Cabinet doors close against small stops on a welded steel frame, and this part is that stop. The frame's front face is the datum; the closed door's inner skin is 98 mm in front of it. The part carries an M6 rubber buffer or magnet, 16 across and 22 long, or 22.5 in rubber, that meets the skin. On a locked door, a flat cam 26 wide must also hook behind it, bearing 73 from the datum. The lock's axis is 28 sideways and 27 vertically from the buffer's axis. The cam reaches 34 from the lock's axis, and the door's foot is 57 from it. Someone leaning on the door puts 250 N on one stop. 150 a year; the same part serves at the doors' tops and feet.

The buffer needs an upright face 76 mm out from the frame, and the cam needs the back of that same face. One bent strip gives both: a shelf 76 deep and a lip 24 high, 80 wide, in 3 mm S235. It is laser-cut, bent once and welded to the frame by the shelf's edge. With 3 mm material the lip's back lies at 73, where the cam bears.

The lip's edge is 18 mm from the lock's axis, so the cam overlaps it by 16. At 80 mm wide, the lip covers all but 1 mm of the cam's width beside the buffer.

The buffer's axis is 15 above the shelf's underside. There 250 N bends the lip by 250 x 13.5 = 3,400 N mm, and over 80 x 3²/6 = 120 mm³ that is 28 MPa. The lip is too thin for a good M6 thread, so an 8.7 mm hole takes a clinch nut. The same piece works lip up or lip down.

The part in build123d (millimetres):

```python
"""Keeper."""

from build123d import *

RIGHT = (1, 0, 0)
FRONT = (0, -1, 0)
REAR = (0, 1, 0)
CLINCH = {3: (4.2, 6.3, 1.5), 4: (5.4, 7.9, 2), 5: (6.4, 8.7, 2), 6: (8.7, 11, 4)}  # self-clinching nuts: hole, body, height


def facing(way, points):
    """Places at these points, with their z along way: the side that a screw comes from."""
    return [Location(Plane(p, x_dir=REAR if way[0] else RIGHT, z_dir=way)) for p in points]


def on(origin, places):
    return [origin * p for p in places]


def within(origin, places):
    return on(origin.inverse(), places)


FRAME_Y = 520
UPPER_HINGE_Z = (797, 1801)
LOCK_Z = (159, 697)
LOCK_REACH = 42
KEEPER, KEEPER_T, KEEPER_Y, KEEPER_HOLE, KEEPER_X, TOP_KEEPER_Z = (80, 24), 3, -596, 15, (20, 170), 1826
KEEPERS = [Pos(KEEPER_X[0], -FRAME_Y, LOCK_Z[0] - LOCK_REACH), *[Pos(x, -FRAME_Y, LOCK_Z[1] + LOCK_REACH) * Rot(0, 180, 0) for x in KEEPER_X],
           *[Pos(KEEPER_X[1], -FRAME_Y, z) for z in (UPPER_HINGE_Z[0], LOCK_Z[0] - LOCK_REACH)], Pos(KEEPER_X[1], -FRAME_Y, TOP_KEEPER_Z) * Rot(0, 180, 0)]
BUFFERS = [p * facing(FRONT, [(0, KEEPER_Y + FRAME_Y, KEEPER_HOLE)])[0] for p in KEEPERS]


def drill(places, d, depth, start=0, mode=Mode.SUBTRACT):
    """Holes from start to depth under the places."""
    with Locations(*[p * Pos(0, 0, -(start + depth) / 2) for p in places]):
        Cylinder(d / 2, depth - start, mode=mode)


def folded(points, t, plane=Plane.XY, radii=None):
    """The section of bent sheet that lies to the left of the line through the points; inside radii are t unless given."""
    line = [Vector(*p) for p in points]
    ways = [(b - a).normalized() for a, b in zip(line, line[1:])]
    lefts = [Vector(-w.Y, w.X) for w in ways]
    mitres = [lefts[0], *[(a + b) / (1 + a.dot(b)) for a, b in zip(lefts, lefts[1:])], lefts[-1]]
    other = [p + m * t for p, m in zip(line, mitres)]
    turns = [a.cross(b).Z > 0 for a, b in zip(ways, ways[1:])]
    radii = radii or [t] * len(turns)
    with BuildSketch(plane) as section:
        with BuildLine():
            FilletPolyline(*line, radius=[r + t * left for r, left in zip(radii, turns)])
            FilletPolyline(*other, radius=[r + t * (not left) for r, left in zip(radii, turns)])
            Line(line[0], other[0])
            Line(line[-1], other[-1])
        make_face()
    return section.sketch


reach = KEEPER_Y + FRAME_Y
with BuildPart() as piece:
    extrude(folded([(reach, KEEPER[1]), (reach, 0), (0, 0)], KEEPER_T, Plane.YZ), KEEPER[0] / 2, both=True)
    drill(within(KEEPERS[0], BUFFERS[:1]), CLINCH[6][0], KEEPER_T)

result = piece.part
```
